Inside a glass lifter that is turned and tilted all day, this strap must keep a 2.1 kg lead battery from shifting in any direction, with bumps up to 100 N. Taking the centre of the battery's front face as datum, the face measures 65 x 151 mm and carries two terminals 22 mm to either side and 60 mm toward one end, the battery is 94 mm deep and stands against a tray wall, and M5 x 100 screws pass beside it into nuts in that wall, 35.8 mm to either side of the datum. A cover lies 18 mm in front of the face and the tray's ends are 13 mm beyond the battery's; the box is dry, and 600 straps a year are wanted.

A flat cross with two bent ends holds the battery in every direction. Its short arm takes the two screws, which clamp the battery to the wall; their shanks pass 0.8 mm from its sides and stop it moving sideways. The long arm runs the battery's full length and turns down over both ends in 16 mm lips, also with 0.8 mm of play.

I cut it by laser from 2 mm S235 and bend both lips, which needs no tool of its own. Tumbling takes off sharp edges that could cut a wire, and zinc protects it.

The arms are 22 mm wide. That leaves nearly 8 mm between the long arm and each terminal. If one lip takes 100 N at about 9.5 mm from its bend, it sees some 65 MPa. With the screw heads the strap stands only 7 mm proud, well inside the cover.

The model, in CadQuery:

```python
"""Battery strap. Its two screws clamp the battery to the tray's back; they and its lips also shut it in."""

import cadquery as cq

CLEAR = {3: 3.2, 4: 4.5, 5: 5.5, 6: 6.6, 8: 9, 10: 11, 16: 17}
BATTERY = (65, 94, 151)
STRAP_W, STRAP_T, STRAP_LIP, STRAP_PLAY = 22, 2, 16, 0.8
STRAP_SCREW_X = (BATTERY[0] + 5) / 2 + STRAP_PLAY

inside = BATTERY[2] + 2 * STRAP_PLAY
lip_ends = cq.Workplane("XY", origin=(0, 0, -STRAP_LIP))

hollow = (
    lip_ends.box(STRAP_W, inside, STRAP_LIP, centered=(True, True, False))
    .edges("|X and >Z")
    .fillet(STRAP_T)
)
strap = (
    lip_ends.box(STRAP_W, inside + 2 * STRAP_T, STRAP_LIP + STRAP_T, centered=(True, True, False))
    .edges("|X and >Z")
    .fillet(2 * STRAP_T)
    .cut(hollow)
)
ears = (
    cq.Workplane("XY")
    .slot2D(2 * STRAP_SCREW_X + STRAP_W, STRAP_W)
    .extrude(STRAP_T)
)

result = (
    strap.union(ears)
    .faces(">Z")
    .workplane(origin=(0, 0, STRAP_T))
    .pushPoints([(-STRAP_SCREW_X, 0), (STRAP_SCREW_X, 0)])
    .hole(CLEAR[5])
)
```
